- Closes the filler of a drone's spray tank. It is opened at every refill, often with wet gloves.
- Datum: the neck's rim, z = 0, up positive.
- The neck has an M80 x 4 outside thread from z = 0 to -17 mm and a 64 mm bore. Its flange, 92 mm across, has its top at z = -23 mm.
- A foam ring, 81 mm outside, 66 mm inside and 2.5 mm thick, seals on the rim, squeezed to 1.6 mm. It must stay in the cap when the cap is off.
- A snap-in air valve lets air in as the pump draws up to 5 l/min. It needs an 8 mm hole in a 3 mm panel.
- Spray chemicals, sun and rain.
- 200 a year.

Wet gloves and a quick refill call for a large cap with a coarse grip. Mine is 90 mm across, just inside the neck's flange, with twelve flutes 1.5 mm deep. They stop 6 mm above the lower edge, which leaves a plain band to stiffen the mouth.

Polypropylene stands the chemicals and is stiffer than polyethylene, so the skirt keeps its shape. Plain polypropylene turns brittle in the sun, so the bar must be a black, UV-stabilised grade. The cap is turned and threaded from bar, and the flutes are milled; a threaded mould wouldn't pay at 200 a year.

The top is 3 mm thick, as the air valve needs, with its 8 mm hole in the middle. The skirt is 18 mm deep. Its upper 6 mm is a plain recess of 80.8 mm, where the threading tool runs out. The 81 mm foam ring springs into it and stays there. The other 12 mm is thread, three turns. The wall outside the thread is 5 mm.

CAD program (CadQuery, mm):

```python
"""Filler cap. Here z = 0 is its ceiling, which lies 1.6 mm above the neck's rim when the cap is tight."""

import cadquery as cq

FILLER_D = 80
NECK_RELIEF = 6
THREAD_CLEAR = 0.2
CAP_WALL, CAP_SKIRT, CAP_BAND, CAP_EDGE, CAP_FLUTES, FLUTE_D, FLUTE_DEPTH, TANK_VENT_D = 5, 18, 6, 1, 12, 10, 1.5, 8
FILLER_TOP = 3


def screw_cap(d, top):
    """A fluted cap whose ceiling lies at z = 0, with the thread's relief under it."""
    r, relief = d / 2 + CAP_WALL, d / 2 + 2 * THREAD_CLEAR
    body = (
        cq.Workplane("XZ")
        .polyline([
            (0, 0),
            (relief, 0),
            (relief, -NECK_RELIEF),
            (d / 2, -NECK_RELIEF),
            (d / 2, -CAP_SKIRT),
            (r, -CAP_SKIRT),
            (r, top - CAP_EDGE),
            (r - CAP_EDGE, top),
            (0, top),
        ])
        .close()
        .revolve(360, (0, 0, 0), (0, 1, 0))
    )
    flutes = (
        cq.Workplane("XY", origin=(0, 0, top))
        .polarArray(r - FLUTE_DEPTH + FLUTE_D / 2, 0, 360, CAP_FLUTES)
        .circle(FLUTE_D / 2)
        .extrude(-(top + CAP_SKIRT - CAP_BAND))
    )
    return body.cut(flutes)


cap = (
    screw_cap(FILLER_D, FILLER_TOP)
    .faces(">Z")
    .workplane(origin=(0, 0, 0))
    .hole(TANK_VENT_D)
)

result = cap
```
